Please design the folding blade for the clockwise rotors (seen from above) of a six-rotor drone. Two blades make a rotor. Three rotors turn this way and three the other, so a blade of the opposite hand must fly exactly alike. We need 18,000 a year of this hand.

The blade turns on a vertical post, 9.6 mm across, 26 mm from the rotor's axis. Between hub and strap there is 9.8 mm of height, of which two thrust washers (17 mm outside, 0.5 mm thick) take 1 mm and a wave spring 0.8 mm. It must fold back 90 degrees for transport, and centrifugal force opens it.

Keep the tip within 300 mm of the rotor's axis. The rotor must lift 45 N at 3,850 rpm for about 1.3 N m, and 103 N at 5,700 rpm. The highest speed is 6,200 rpm. Dust, sun and farm chemicals are normal.

Centrifugal pull governs the root. The blade weighs about 44 g, centred 132 mm from the rotor's axis, so at 6,200 rpm (649 rad/s) it pulls about 2.5 kN.

The eye is 28 mm across with a 9.8 mm bore. It is 8 mm thick under the washers and 6 mm at the rim, which gives 125 mm² and 20 MPa. The neck sees about 24 MPa. PA6-GF30 can bear that, and moulding suits 18,000 a year; the gate is at the root so that the fibres run along the pull.

The tip is at 292 mm. The chord is widest, 54 mm, at 100 mm radius and narrows outward, while the thickness falls from 5.8 to 1.6 mm to keep mass away from the tip. The pitch angle falls from 21 degrees at 80 mm to 7 at the tip, as the air meets the faster outer sections at a flatter angle.

The shape is drawn as the mirror image of the anticlockwise blade, so both hands share one set of sections.

The part in CadQuery (millimetres):

```python
"""Blade cw. Its origin is on the post's axis, at half the eye's thickness; the rotor's axis is at x = -26, and Z points up."""

import math
import cadquery as cq

BLADE_PIVOT = 26
POST_PIN_D = 9.6
ROOT_D = 28
ROOT_T = 8
ROOT_RIM_T = 6
SHIM = (10, 17)
AEROFOIL, CAMBER, BLADE_EDGE = ((0, 0), (0.06, 0.55), (0.16, 0.87), (0.32, 1), (0.55, 0.85), (0.8, 0.45), (1, 0)), 0.03, 0.8
BLADE_ROWS = ((32, 20.5, 5.8, 0), (44, 26, 5.8, 6), (60, 33, 5.5, 16), (80, 46, 4.8, 21), (100, 54, 4.5, 19.5), (140, 51, 4.2, 14), (190, 43, 3.5, 10.5), (240, 34, 2.7, 8.5), (278, 26, 2.1, 7.5), (292, 16, 1.6, 7))


def polar(radius, angle, aside=0):
    c, s = math.cos(math.radians(angle)), math.sin(math.radians(angle))
    return radius * c - aside * s, radius * s + aside * c


def across(x):
    return cq.Workplane("YZ", origin=(x, 0, 0))


def turned(profile):
    """Revolves (radius, z) about Z."""
    return cq.Workplane("XZ").polyline(profile).close().revolve(360, (0, 0, 0), (0, 1, 0))


def blade_line(row, face):
    """Points from leading to trailing edge on the back (1), camber line (0) or face (-1) of one section."""
    radius, chord, thick, angle = row
    points = []
    for u, full in AEROFOIL:
        rise = CAMBER * chord * min(angle / 7, 1) * (4 * u * (1 - u) - 0.8) + face * (BLADE_EDGE + (thick - BLADE_EDGE) * full) / 2
        points.append(polar((0.4 - u) * chord, angle, rise))
    return points


def make_blade_ccw():
    """Turns anticlockwise, seen from above. At 6200 rpm it pulls 2.5 kN: 20 MPa across the eye and 24 in the neck."""
    sections = []
    for row in BLADE_ROWS:
        back, face = blade_line(row, 1), blade_line(row, -1)
        section = (
            across(row[0] - BLADE_PIVOT)
            .spline(back)
            .lineTo(*face[-1])
            .spline(face[-2::-1], includeCurrent=True)
            .close()
        )
        sections.append(section.val())
    blade = cq.Workplane(obj=cq.Solid.makeLoft(sections))
    eye = [(0, ROOT_T / 2), (SHIM[1] / 2, ROOT_T / 2), (SHIM[1] / 2 + 0.6, ROOT_RIM_T / 2), (ROOT_D / 2, ROOT_RIM_T / 2)]
    blade = blade.union(turned(eye + [(r, -z) for r, z in eye[::-1]]))
    return blade.cut(cq.Workplane("XY").circle((POST_PIN_D + 0.2) / 2).extrude(ROOT_T, both=True))


result = make_blade_ccw().mirror("XZ")
```
